- Carries two microswitches and their leads in a valve actuator. All lift out together for a bake. 400 a year.
- Datum: x sideways from the cylinder's axis, y back from the flange face, in mm.
- Body: ledges 14 above the axis, with M3 threads at (33, 101), (33, 109), (33, 235) and (45, 235). From y 116 to 230 it is open to the gears below.
- Switches: two M2 screws each, 9.5 apart along y. When pressed, the roller's edge is 14.4 from the screw line, its centre 7.2 from their middle, either way along y.
- Pressed rollers: open, edge at x 20, centre y 207.2; closed, centre (21.4, 131.5), roller diameter 4.8.
- The closed point needs ±1 of setting along y.
- The moving cam's carrier reaches x 20 and y 220.
- Four leads, 3.4 thick together, run to a plug at (0, 237), held by 2.5 wide ties.
- Room: x to 57, y to 241, cover 25 above the axis.

One flat plate bridges the open gear room, places both switches and keeps the leads off the gears.

- **Make:** 2 mm 304 sheet, laser cut, with no press tool to pay for. It is tumbled, so that no edge cuts a lead or tie.
- **Switches:** the open one's screws centre on x = 20 + 14.4 = 34.4 and y = 207.2 - 7.2 = 200. The closed one faces the other way, at x 33.4 and y 138.7. Their M2 threads are cut in the plate; 2 mm gives five turns, and saves loose nuts above the gears.
- **Setting:** four slots, 3.4 mm wide and 2 mm longer than that, let the plate slide 1 mm each way along the stroke.
- **Leads:** three small slots near the outer edge leave bridges 4 mm wide for ties, on the side away from the cam.
- **Arm:** 6 mm wide, it reaches to x 15 and carries the leads toward the plug. It starts at y 224.5, 4.5 mm behind the cam's carrier. A 4 mm waist keeps the last tie from slipping off.

The model, in build123d:

```python
"""Switch plate. The brief's x counts negative here, y is the same, and z = 0 is the underside, which lies on the ledges."""

from build123d import *

CLEAR = {3: 3.4, 4: 4.5, 5: 5.5, 6: 6.6}  # clearance holes
SIDES = (1, -1)
SHEET_T = 2
PLATE_X, PLATE_Y = (-52, -27), (96, 240)
PLATE_SET = 2  # slots along the stroke: the closed switch is set to trip in the gate's last 0.3, once the seal touches
PLATE_SCREWS = [(-33, 101), (-33, 109), (-33, 235), (-45, 235)]
SWITCH_AT = [(-34.4, 200), (-33.4, 138.7)]  # open: its roller ends on the cam's dwell; closed: on the ramp
SWITCH_PITCH = 9.5
BRIDGE_W, BAND_SLOT_W, BAND_SLOT_L = 4, 2, 5.5  # the switch plate's bridges for cable ties, 2.5 wide, of heat-stabilised nylon
LANE_X, BAND_Y = PLATE_X[0] + BRIDGE_W / 2, (156, 182, 214)  # along the plate, which keeps the wires out of the gears
ARM_Y, ARM_END, ARM_BAND_X = 227.5, -15, -20  # its arm holds them behind the cam's carrier, and relieves the plug's cups
CUT = Mode.SUBTRACT


def switch_holes():
    return [(x, y + s * SWITCH_PITCH / 2) for x, y in SWITCH_AT for s in SIDES]


beside = (BRIDGE_W + BAND_SLOT_W) / 2
with BuildPart() as plate:
    with BuildSketch() as outline:
        with Locations((PLATE_X[0], PLATE_Y[0])):
            RectangleRounded(PLATE_X[1] - PLATE_X[0], PLATE_Y[1] - PLATE_Y[0], SHEET_T, align=Align.MIN)
        with Locations((ARM_END, ARM_Y)):
            RectangleRounded(ARM_END - LANE_X, BRIDGE_W + BAND_SLOT_W, SHEET_T / 2, align=(Align.MAX, Align.CENTER))
        fillet(outline.vertices().sort_by_distance((PLATE_X[1], ARM_Y))[:2], SHEET_T)
        with Locations(*PLATE_SCREWS):
            SlotCenterToCenter(PLATE_SET, CLEAR[3], rotation=90, mode=CUT)
        with Locations(*[(LANE_X + beside, y) for y in BAND_Y]):
            SlotOverall(BAND_SLOT_L, BAND_SLOT_W, rotation=90, mode=CUT)
        with Locations(*[(ARM_BAND_X, ARM_Y + s * beside) for s in SIDES]):  # a waist keeps the tie on the arm
            SlotOverall(BAND_SLOT_L, BAND_SLOT_W, mode=CUT)
    extrude(amount=SHEET_T)
    with Locations(*switch_holes()):
        Hole(1)  # M2

result = plate.part
```
